We need the end plate that carries all electrodes of a vacuum gauge, 3,000 a year. Datum: the square upper end of the stainless vessel tube, Ø33/Ø30, to which it is joined last.

Seven alumina insulators with Ø3.9 shanks go in from above, vacuum-tight, shoulders at 10 mm, at x, y = (0, ±2.98), (4.7, 6.5), (−5.2, 6.5), (0, ±10.6) and (9, −0.69). Two Ø1.2 earth pins, at (±5.75, −9.96), stand on the air side with their feet at 8.5 mm. A Ø29.6 × 0.3 shield disc sits inside with its top at 3.3 mm. Four plug legs, Ø3.5 at the tip, stand at 9 mm on a Ø27 circle at 65°, 115°, 205° and 335°.

It sees 1 bar from outside, about 80 N down through the legs, and 90 N sideways when someone leans on the plug. A cover of Ø35 bore surrounds it.

Alumina brazed at about 780 °C wants a metal that shrinks with it, so the header is Kovar, nickel plated for the filler. The tube is stainless and its weld is hot, so I put distance between weld and brazes: a 3 mm plate on a 7 mm skirt. The skirt starts at Ø33/Ø30 to match the tube.

At 3.3 mm the bore steps from Ø30 to Ø28. That step is the shield's ledge.

The insulator holes are Ø4, which leaves 0.05 mm a side for metallising and filler, and at least 1.8 mm of metal between holes. The earth pins get blind holes 1.5 mm deep, so they add no leak path. The leg seats are Ø3.9 × 1 and lie almost over the skirt, so plugging hardly bends the plate. One bar gives about 0.75 × 0.1 × 14²/3² = 1.6 MPa before the holes are counted.

It is turned from bar, then drilled and reamed. The leg seats are end-milled, because a Ø3.9 drill's point is about 1.2 mm long and would leave no flat floor at 9 mm.

The model, in build123d:

```python
"""Header."""

from math import cos, radians, sin
from build123d import *

def polar(radius, angle):
    return radius * cos(radians(angle)), radius * sin(radians(angle))


EDGE = 0.3  # edge break and lead-in
TUBE_D = 33
TUBE_BORE = 30
HEADER_T, HEADER_H, HEADER_BORE, LEDGE = 3, 10, 28, 3.3
LEG_CIRCLE = 27
LEG_SEAT_D = 3.9
LEG_SEAT = 1
LEG_ANGLES = 65, 115, 205, 335  # uneven, so that the base stands on the header one way only
PIN_D, BRAZE_PLAY = 1.2, 0.1  # room for metallising and filler
BUSH_D = 4
SHEET_T = 0.3
EARTH_SEAT = 1.5
CAGE_D = 23
GRID_D = 8
GRID_WIRE = 0.2
GRID_TAIL, GRID_BEND_R, GRID_POST_D = 6, 0.5, 0.5  # a thin post catches few electrons
FILAMENT_WIRE, FILAMENT_LEG, FILAMENT_LEAN, FILAMENT_R = 0.15, 28, 3.5, 0.6
GRID_PIN_Y = GRID_TAIL + GRID_BEND_R
ROD_X = 9
HOOK_WIRE = 0.15
WRAP_R = (PIN_D + HOOK_WIRE) / 2 + 0.01
FILAMENT_FOOT = FILAMENT_R + FILAMENT_LEG * sin(radians(FILAMENT_LEAN))
FILAMENT_PINS = [(0, side * (FILAMENT_FOOT + (PIN_D + FILAMENT_WIRE) / 2)) for side in (1, -1)]
GRID_POST = (-(GRID_D + GRID_WIRE + GRID_POST_D) / 2, GRID_PIN_Y)
GRID_PINS = [((GRID_D + GRID_WIRE + PIN_D) / 2, GRID_PIN_Y), (GRID_POST[0] - (GRID_POST_D + PIN_D) / 2, GRID_PIN_Y)]
CAGE_POSTS = [(0, side * (CAGE_D / 2 - SHEET_T - PIN_D / 2)) for side in (-1, 1)]
ROD = (ROD_X, -WRAP_R)
SHORT_PINS = [*FILAMENT_PINS, *GRID_PINS]
BUSHES = [*SHORT_PINS, *CAGE_POSTS, ROD]
EARTH_PINS = [polar(CAGE_D / 2, angle) for angle in (-60, -120)]  # on both sides of the collector's lead
LEGS = [polar(LEG_CIRCLE / 2, angle) for angle in LEG_ANGLES]
UP = (Align.CENTER, Align.CENTER, Align.MIN)


def rim(part, d, z):
    """The circular edge of that diameter at that height."""
    return [e for e in part.edges().filter_by(GeomType.CIRCLE)
            if abs(e.radius - d / 2) < 0.01 and abs(e.arc_center.Z - z) < 0.01]


with BuildPart() as header:
    Cylinder(TUBE_D / 2, HEADER_H, align=UP)
    chamfer(rim(header, TUBE_D, HEADER_H), EDGE)
    Cylinder(HEADER_BORE / 2, HEADER_H - HEADER_T, align=UP, mode=Mode.SUBTRACT)
    Cylinder(TUBE_BORE / 2, LEDGE, align=UP, mode=Mode.SUBTRACT)  # leaves a ledge for the shield
    with Locations((0, 0, HEADER_H)):
        with Locations(*BUSHES):
            Hole(BUSH_D / 2, HEADER_T)
        with Locations(*EARTH_PINS):
            Hole((PIN_D + BRAZE_PLAY) / 2, EARTH_SEAT)
        with Locations(*LEGS):
            Hole(LEG_SEAT_D / 2, LEG_SEAT)

result = header.part
```
